- A swinging bar holds packs back while a plate is pulled from under them. This piece is the bar's only driven end.
- Distances run outward from the inner face of the bar's crank arm:
  - arm: S235 plate, 0 to 15 mm, bore 25 mm, with an 8 mm cross hole at 7.5 mm
  - bearing: bore 25 mm, 64 to 89 mm
  - gear unit: hollow shaft, bore 25 mm for an 8 x 7 mm key, 205 to 321 mm
- Torque: 230 N·m while holding, 300 N·m at the motor's peak, in both directions.
- The joint with the arm may have no play, because the bar's angle places the packs.
- It must pass through bearing and gear unit from the arm's side.
- Indoor, drinks may spill. Needed: 20 a year.

All the bar's torque enters here, and the arm joint must stay free of play. The stub is therefore welded into the arm, which rules out a medium-carbon shaft steel without preheating; S355 welds readily. An 8 mm hole, reamed across it 7.5 mm from the end, takes a pin through the arm.

The neighbours' bores allow one plain diameter, so the piece is sawn from bar, 319 mm long, and ground to slip through the bearing and the gear unit. It ends within the hollow shaft.

The keyway is the weakest place. On the 21 mm circle left beside the 4 mm deep slot, 230 N·m gives 127 MPa and the 300 N·m peak gives 165 MPa, against about 199 MPa in shear for S355 of this thickness. The keyway is 70 mm long and lies in the middle of the gear unit. Zinc plating after welding deals with spills.

CAD program (CadQuery, mm):

```python
"""Right bar stub."""

import cadquery as cq

KEY = {25: (8, 7, 4)}  # DIN 6885 by shaft: width, height, depth in the shaft
KEY_GRIP = 0.02  # off the width of a P9 keyway
SLIP = 0.02  # off the shafts that slip into bought hubs and bearings
SHAFT_CHAMFER = 0.4
RAIL_X = 605
SIDE_T = 12
SIDE_OUT = RAIL_X + SIDE_T
DRIVE_D = 25
WORM_KEY = 70
BAR_X = 515
BAR_ARM_T = 15
HYPOID_HALF = 56
HAT_DEPTH = 105
HYPOID_X = SIDE_OUT + HAT_DEPTH + HYPOID_HALF
STUB_L = HYPOID_X + HYPOID_HALF - BAR_X


def keyway(shaft, middle, length):
    """A round-ended keyway in the top of a shaft along x."""
    width, _, depth = KEY[shaft]
    return (
        cq.Workplane("XY", origin=(middle, 0, shaft / 2 - depth))
        .slot2D(length, width - KEY_GRIP)
        .extrude(shaft)
    )


STUB_KEY_X = HYPOID_X - BAR_X


def make_bar_stub():
    stub = (
        cq.Workplane("YZ")
        .circle((DRIVE_D - SLIP) / 2)
        .extrude(STUB_L)
        .faces("<X or >X")
        .edges()
        .chamfer(SHAFT_CHAMFER)
    )
    pin_hole = (
        cq.Workplane("XZ", origin=(BAR_ARM_T / 2, 0, 0))
        .circle(8 / 2)
        .extrude(DRIVE_D, both=True)
    )
    return stub.cut(pin_hole).cut(keyway(DRIVE_D, STUB_KEY_X, WORM_KEY))


result = make_bar_stub()
```
